Needed: 3,000 a year of a mount for the wrist motor in a robot arm, dry indoor use. The motor must slide to tension its belt.

Positions are from the motor axis, x along the arm, with z = 0 on the casting's pads.

- Casting: four flat pads, 9.5 mm across, with M4 threads at (28, ±13) and (−51, ±13).
- Motor on top, shaft down: 40 mm square flange, pilot 30 mm, four M3 clearance holes on a 46 circle at 45°.
- Belt centre at z = −13. It runs to a shaft at (61, 25) and pulls up to 110 N.
- Slide ±2 mm along x.
- A bearing holder begins at x = 42, and itself slides ±1 mm along x. Two bosses, 10 mm across, stand at (24, 37) and (−36, 43).
- Casting ribs stand 26 mm above the pads: one across the arm, with its face at x = −61.8, and one along it, with its face at y = 27.8. Under the motor the casting's floor rises to z = −2.5, and the belt runs beneath that floor.

The pads already stand at one height, so a flat plate does the job. It is laser cut from 3 mm DC01 steel, tumbled and zinc plated.

The motor's M3 screws thread into the plate itself. Three millimetres give six pitches in steel, and nothing stands out below, where the casting's floor is only 2.5 mm away.

Four slots along x give the ±2 mm. The belt leaves at 22° to them, so each millimetre of slide still changes the centre distance by 0.93 mm.

The plate runs from x = −59 to 35 and is 42 mm wide, little more than the motor. At full forward slide its front reaches 37, which leaves at least 4 mm to the bearing holder. At full rearward slide its rear reaches −61, 0.8 mm short of the rib across the arm. The front corners are rounded by 20 and 7 mm. The 30.2 mm bore takes the motor's pilot.

The part in FreeCAD (millimetres):

```python
"""J4 motor plate."""

import math
import FreeCAD as App
import Part
from FreeCAD import Vector


def polar(radius, angle, centre=(0, 0)):
    return (centre[0] + radius * math.cos(math.radians(angle)), centre[1] + radius * math.sin(math.radians(angle)))


def bolt_circle(diameter, count, first=0, centre=(0, 0)):
    return [polar(diameter / 2, first + k * 360 / count, centre) for k in range(count)]


def both_sides(*places):
    return [(x, side * y) for x, y in places for side in (-1, 1)]


CLEARANCE = {3: 3.4, 4: 4.5, 5: 5.5, 6: 6.6, 8: 9.0}
MOTOR_40 = dict(side=40, corner=54, flange=5, pilot=(30, 2.5), circle=46, screw=3, shaft=(8, 25), neck=(10, 5), flat=0.5, end_thread=0, rotor=19, encoder=(38, 20), amp=(24, 26, 3.3))
J4_PLATE_SHEET = 3
SLOT_TRAVEL = 4
J4_PLATE_SLOTS = both_sides((28, 13), (-51, 13))


def rounded(corners):
    """A face through (x, y) or (x, y, radius) corners."""
    points = [Vector(c[0], c[1], 0) for c in corners]
    bends = []
    for i, corner in enumerate(corners):
        point = points[i]
        if len(corner) == 2:
            bends.append((point,))
            continue
        radius = corner[2]
        back = (points[i - 1] - point).normalize()
        ahead = (points[(i + 1) % len(points)] - point).normalize()
        half_angle = back.getAngle(ahead) / 2
        setback = radius / math.tan(half_angle)
        inward = (back + ahead).normalize()
        middle = point + inward * (radius / math.sin(half_angle) - radius)
        bends.append((point + back * setback, middle, point + ahead * setback))
    edges = []
    for i, bend in enumerate(bends):
        edges.append(Part.LineSegment(bends[i - 1][-1], bend[0]).toShape())
        if len(bend) == 3:
            edges.append(Part.Arc(*bend).toShape())
    return Part.Face(Part.Wire(edges))


def mirrored(half):
    """The corners of a shape that is symmetric about y = 0, from those at +y."""
    return [(x, -y, *r) for x, y, *r in half] + half[::-1]


def motor_screws(size):
    return bolt_circle(size["circle"], 4, 45)


def slot(x, y, travel, width, height):
    a, r = travel / 2, width / 2
    wire = Part.Wire([
        Part.LineSegment(Vector(x - a, y - r, 0), Vector(x + a, y - r, 0)).toShape(),
        Part.Arc(Vector(x + a, y - r, 0), Vector(x + a + r, y, 0), Vector(x + a, y + r, 0)).toShape(),
        Part.LineSegment(Vector(x + a, y + r, 0), Vector(x - a, y + r, 0)).toShape(),
        Part.Arc(Vector(x - a, y + r, 0), Vector(x - a - r, y, 0), Vector(x - a, y - r, 0)).toShape(),
    ])
    return Part.Face(wire).extrude(Vector(0, 0, height))


outline = [(-59, 21, 4), (20, 21, 20), (35, 19, 7)]
sheet = J4_PLATE_SHEET
slots = J4_PLATE_SLOTS
tapped_holes = ()

plate = rounded(mirrored(outline)).extrude(Vector(0, 0, sheet))
cuts = [Part.makeCylinder(MOTOR_40["pilot"][0] / 2 + 0.1, sheet)]
cuts += [slot(x, y, SLOT_TRAVEL, CLEARANCE[4], sheet) for x, y in slots]
cuts += [Part.makeCylinder(3 / 2, sheet, Vector(x, y, 0)) for x, y in (*motor_screws(MOTOR_40), *tapped_holes)]

result = plate.cut(cuts)
Part.show(result)
```
